When a robot's base axis overruns half a turn, this part hits a rocking steel horn and ends the travel. It hangs from an iron lug on the turning housing, 362 mm from the axis; the lug is 84 mm wide and has depth for a 53 mm blind seat. Measured down from the lug's face, the horn's edge touches 22.5 mm below, and a switch that must be passed has its top 51 mm below. The horn, pushed right over, holds its edge 22.5 mm past the middle, and the axis must still reach its full ±180°. The drive presses with 33 kN, and in a crash the horn bends at about 110 kN, which the part must outlast. Yearly need: 1,500.

Two limits fix the diameter. The horn's edge stands 22.5 mm past the middle, so a pin thicker than 45 mm would stop the axis short of half a turn. A thin one would bend before the horn.

At 40 mm the pin gets 2.4 mm past the middle. With a 1 mm lead at the mouth of its seat, the lever is 23.5 mm. The drive's 33 kN then gives 33,000 × 23.5 / 6,283 = 123 MPa, and a crash 411 MPa. Tempered 42CrMo4 yields at about 650 MPa, so the horn goes first.

The pin is 100 mm long: 53 mm in the lug and 47 mm below it, which passes the switch with 4 mm. It is turned from bar, 0.09 mm over its 40 mm seat, and pressed in, so it needs no screw that could work loose. Chamfers of 1.5 mm at both ends lead it into the bore. But the seat is blind, and a plain round pin would leave the air above it no way out. With 4 mm to go, that air would be squeezed thirteenfold and push back with 1.3 × 1,257 N, under 2 kN, which the tight fit holds with ease, so it couldn't use up the 4 mm over the switch. But over the last millimetre its push would climb to tens of kilonewtons, which would fight the press and could hold the pin just off the seat's floor. So a flat 0.5 mm deep is milled along the pin's upper 55 mm, and lets the air out 2 mm below the lug's face. The pin is pressed in with its flat facing the robot's axis, where bending hardly stresses it. Paint protects the free end.

The part in build123d (millimetres):

```python
"""Stop pin, upright on its own axis. Z counts up from the robot's floor, so the lug's face is at z = 336."""

import math
from functools import cache
from build123d import *

def point(face, level, u=0, v=0):
    return Vector(*{"X": (level, u, v), "Y": (u, level, v), "Z": (u, v, level)}[face[-1]])


def normal(face):
    return point(face, -1 if face[0] == "-" else 1)


def facing(face, level=0, u=0, v=0):
    """A place on a face, with its z axis looking out."""
    return Location(Plane(point(face, level, u, v), x_dir=(0, 1, 0) if face[1] == "X" else (1, 0, 0), z_dir=normal(face)))


def polar(radius, angle, centre=(0, 0)):
    return centre[0] + radius * math.cos(math.radians(angle)), centre[1] + radius * math.sin(math.radians(angle))


def box(u0, u1, v0, v1, radius=0):
    return [(u0, v0, radius), (u1, v0, radius), (u1, v1, radius), (u0, v1, radius)]


def sleeve(bore, outside, z0, z1, lead=0.5):
    """The profile of a plain ring with a lead-in on each edge."""
    a, b = bore / 2, outside / 2
    return [(a, z0 + lead), (a + lead, z0), (b - lead, z0), (b, z0 + lead), (b, z1 - lead), (b - lead, z1), (a + lead, z1), (a, z1 - lead)]


CENTRE = (0, 0)
HARD_PRESS = 0.09
KEYS = {19: (6, 2.8), 22: (6, 2.8), 32: (10, 3.3), 14: (5, 2.3)}  # DIN 6885: shaft, then width and depth in the hub
STOP_PIN_D = 40
STOP_PIN_FOOT = 289
STOP_PIN_TOP = 389
VENT_DEPTH, VENT_LENGTH = 0.5, 55  # a flat that lets the air out of the blind seat, and ends 2 below the lug's face
STOP_PIN = [(0, STOP_PIN_FOOT), *sleeve(0, STOP_PIN_D + HARD_PRESS, STOP_PIN_FOOT, STOP_PIN_TOP, 1.5)[2:6], (0, STOP_PIN_TOP)]


def outline(corners):
    """A sketch through the corners, each rounded by its radius."""
    stops = []
    for before, (u, v, *radius), after in zip(corners[-1:] + corners[:-1], corners, corners[1:] + corners[:1]):
        at = Vector(u, v)
        if not any(radius):
            stops.append((at,))
            continue
        a, b = (Vector(*before[:2]) - at).normalized(), (Vector(*after[:2]) - at).normalized()
        half = math.acos(a.dot(b)) / 2
        run, rise = radius[0] / math.tan(half), radius[0] / math.sin(half) - radius[0]
        stops.append((at + a * run, at + (a + b).normalized() * rise, at + b * run))
    with BuildSketch() as sketch:
        with BuildLine():
            for stop, following in zip(stops, stops[1:] + stops[:1]):
                if len(stop) == 3:
                    ThreePointArc(*stop)
                Line(stop[-1], following[0])
        make_face()
    return sketch.face()


def plane(axis, level):
    return {"X": Plane.YZ.offset(level), "Y": Plane.XZ.offset(-level), "Z": Plane.XY.offset(level)}[axis]


def pad(axis, corners, start, end, taper=0, edge=0, foot=0, mode=Mode.ADD):
    """Extrudes an outline along an axis; it narrows toward its end, whose edge is rounded, as its foot may be."""
    way = point(axis, end - start).normalized()
    with BuildPart() as feature:
        extrude(plane(axis, start) * outline(corners), abs(end - start), dir=way)
        if taper:
            draft([f for f in feature.faces() if abs(f.normal_at().dot(way)) < 0.5], Plane(point(axis, start), z_dir=way), taper)
        for radius, which in ((edge, -1), (foot, 0)):
            if radius:
                fillet(feature.faces().sort_by(Axis((0, 0, 0), way))[which].edges(), radius)
    add(feature.part, mode=mode)


def turned(profile, axis="Z", centre=CENTRE, sweep=360, mode=Mode.ADD):
    """Revolves a profile about an axis."""
    with BuildPart() as feature:
        revolve(Plane.XZ * outline(profile), Axis.Z, sweep)
    add(facing("+" + axis, 0, *centre) * feature.part, mode=mode)


@cache
def drilled_room(d, depth, pitch):
    r, full = (d - pitch) / 2, depth + 3 * pitch
    with BuildPart() as room:
        turned([(0, -0.5), (d / 2, -0.5), *([(d / 2, depth), (r, depth)] if pitch else []), (r, full), (0, full + 0.6 * r)])
    return room.part


def drill(drillings):
    add([Plane(h.at, z_dir=h.way) * drilled_room(h.d, h.depth, h.pitch) for h in drillings], mode=Mode.SUBTRACT)


def cut_teeth(gear):
    """Cuts involute gaps of 20 degrees into a blank; a tooth stands on +x."""
    pressure = math.radians(20)
    base, root, top = gear.radius * math.cos(pressure), gear.tip - 2.25 * gear.module, gear.tip + 0.05
    thick = (gear.module * (math.pi / 2 + 2 * gear.shift * math.tan(pressure)) - gear.backlash) / (2 * gear.radius) + math.tan(pressure) - pressure
    radii = [max(base, root) + (top - max(base, root)) * k for k in (0, 0.12, 0.35, 0.65, 1)]
    flank = [(r, math.degrees(thick - math.tan(math.acos(base / r)) + math.acos(base / r))) for r in radii]
    near, far = [polar(r, a) for r, a in flank], [polar(r, 360 / gear.teeth - a) for r, a in flank]
    foot = [(root + 0.33 * gear.module, flank[0][1]), (root, flank[0][1] + math.degrees(0.21 * gear.module / root))] * (root < base)
    floor = [polar(r, a) for r, a in foot] + [polar(r, 360 / gear.teeth - a) for r, a in reversed(foot)]
    with BuildPart() as gap:
        with BuildSketch(Plane.XY.offset(gear.z0)):
            with BuildLine():
                Spline(*near)
                Spline(*far)
                Polyline(near[0], *floor, far[0])
                Polyline(near[-1], polar(top + 1, 180 / gear.teeth), far[-1])
            make_face()
        extrude(amount=gear.z1 - gear.z0, dir=(0, 0, 1))
    with PolarLocations(0, gear.teeth):
        add(gap.part, mode=Mode.SUBTRACT)


def keyway(shaft, z0, z1):
    width, depth = KEYS[shaft]
    pad("Z", box(0, shaft / 2 + depth, -width / 2, width / 2), z0, z1, mode=Mode.SUBTRACT)


profile = STOP_PIN
drillings = ()
gear = None
keyed = 0
seals = ()

with BuildPart() as piece:
    turned(profile)
    # The flat faces the robot's axis, which lies toward -y
    pad("Z", box(-STOP_PIN_D / 2, STOP_PIN_D / 2, -STOP_PIN_D, VENT_DEPTH - (STOP_PIN_D + HARD_PRESS) / 2), STOP_PIN_TOP - VENT_LENGTH, STOP_PIN_TOP, mode=Mode.SUBTRACT)
    for seal in seals:
        turned(seal.groove, mode=Mode.SUBTRACT)
    if gear:
        cut_teeth(gear)
    if keyed:
        keyway(keyed, min(p[1] for p in profile), max(p[1] for p in profile))
    if drillings:
        drill(drillings)

result = piece.part
```
